- Connects a robot's last joint to its tool flange and houses a cable socket.
- Datum: the joint's output face, on its axis; z toward the tool.
- Output: 18 mm spigot 3 mm high, with a hollow shaft end 14 mm across to z = 4.5. Six M4 threads on a 36 mm circle from 30 degrees, for 16 mm socket screws; 3 mm dowel on the same circle at 0.
- Fixed side: bearing 72 mm across, whose screw heads reach z = −1, with a lip seal that runs in a 76 mm bore; the housing's edge ring ends near z = −15.
- Tool flange: 82 mm across, seat at z = 16, with a 62 mm pilot 1.5 mm long and six M3 screws on a 72.5 mm circle from 0 degrees, which go 4.5 mm into the hub.
- Socket: M8 × 1, radial at −y, z = 10.6.
- Torque: 36 Nm peak. Tool: 3.5 kg.
- Indoors; 200 a year.

Almost every face is round about one axis, so the hub is turned from 6061-T6, then drilled and tapped.

It is a double cup, 82 mm outside like the flange. A 6 mm web bears on the output face. Six M4 clamp it and hold about 6 × 4 kN × 0.15 × 0.018 m = 65 Nm by friction, against a peak of 36 Nm. An 18 mm bore centres it and the dowel sets its angle.

Toward the joint, a skirt with a 76 mm bore gives the seal its running surface and leaves a 3 mm wall. It starts at z = −14.5, just clear of the fixed ring. Toward the tool, a pocket 62 mm across and 10 mm deep takes the screw heads and the socket's wires, and its mouth centres the flange. The 10 mm wall round it has room for the M3 threads and for the radial M8 × 1 thread.

CAD program (CadQuery, mm):

```python
"""Flange hub. z = 0 is the inner face of the output bearing, 16 mm below the joint's output face; +z is toward the tool."""

import cadquery as cq

WRIST_TO_FLANGE = 160

barrel = 82  # outside of the housing
ring = (72, 52, 12)  # crossed roller bearing: outside, race, width
flange = (46, 4, 18)  # output flange: outside, thickness, spigot
link_screws = (36, 4, 16, 6, 6)  # circle, thread, length, count, web of the link
neck = 116  # to z = 0 of the cartridge in the neck

face = ring[2] + flange[1]  # the face that a link is bolted to
web = face + link_screws[4]  # where the heads of the link's screws bear

SEAM_GAP = 1.5
SEAL = 2
PITCH_OF = {2: 0.4, 2.5: 0.45, 3: 0.5, 4: 0.7, 5: 0.8, 6: 1, 8: 1.25, 12: 1.75}
CLEAR = {2: 2.5, 2.5: 2.9, 3: 3.4, 4: 4.5, 5: 5.5, 6: 6.6, 8: 9}
TOOL_THICK = 12
TOOL_PILOT = 62

TOOL_FACE = WRIST_TO_FLANGE - neck
TOOL_BACK = TOOL_FACE - TOOL_THICK

# A turned link: the skirt and web, a pocket for the screws' heads, and the outside from the top down.
r, spigot = ring[0] / 2 + SEAL, flange[2] / 2
pocket, outside = TOOL_PILOT / 2, barrel / 2
HUB_SECTION = [
    (pocket, TOOL_BACK - 0.5),
    (pocket + 0.5, TOOL_BACK),
    (outside - 0.5, TOOL_BACK),
    (outside, TOOL_BACK - 0.5),
    (outside, SEAM_GAP + 0.5),
    (outside - 0.5, SEAM_GAP),
    (r + 0.5, SEAM_GAP),
    (r, SEAM_GAP + 0.5),
    (r, face),
    (spigot + 0.5, face),
    (spigot, face + 0.5),
    (spigot, web - 0.3),
    (spigot + 0.3, web),
    (pocket, web),
]

hub = cq.Workplane("XZ").polyline(HUB_SECTION).close().revolve(360, (0, 0, 0), (0, 1, 0))

# Screws and dowel of a link
hub = (
    hub.copyWorkplane(cq.Workplane("XY", origin=(0, 0, web)))
    .polarArray(link_screws[0] / 2, 180 / link_screws[3], 360, link_screws[3])
    .hole(CLEAR[link_screws[1]], link_screws[4])
    .pushPoints([(link_screws[0] / 2, 0)])
    .hole(link_screws[1] - 1, link_screws[4])
)

# Blind threads for screws that go in by grip.
grip = 4.5
depth = grip + 2 * PITCH_OF[3]
hub = (
    hub.copyWorkplane(cq.Workplane("XY", origin=(0, 0, TOOL_BACK)))
    .polarArray(72.5 / 2, 0, 360, 6)
    .hole(3, depth)
    .polarArray(72.5 / 2, 0, 360, 6)
    .hole(2.5, depth + 2 * PITCH_OF[3])
)

# M8 x 1 tool port
over = 1  # clears the curved face
hub = (
    hub.copyWorkplane(cq.Workplane("XZ", origin=(0, -barrel / 2 - over, web + 4.6)))
    .pushPoints([(0, 0)])
    .hole(8, 11 + over)
)

result = hub
```
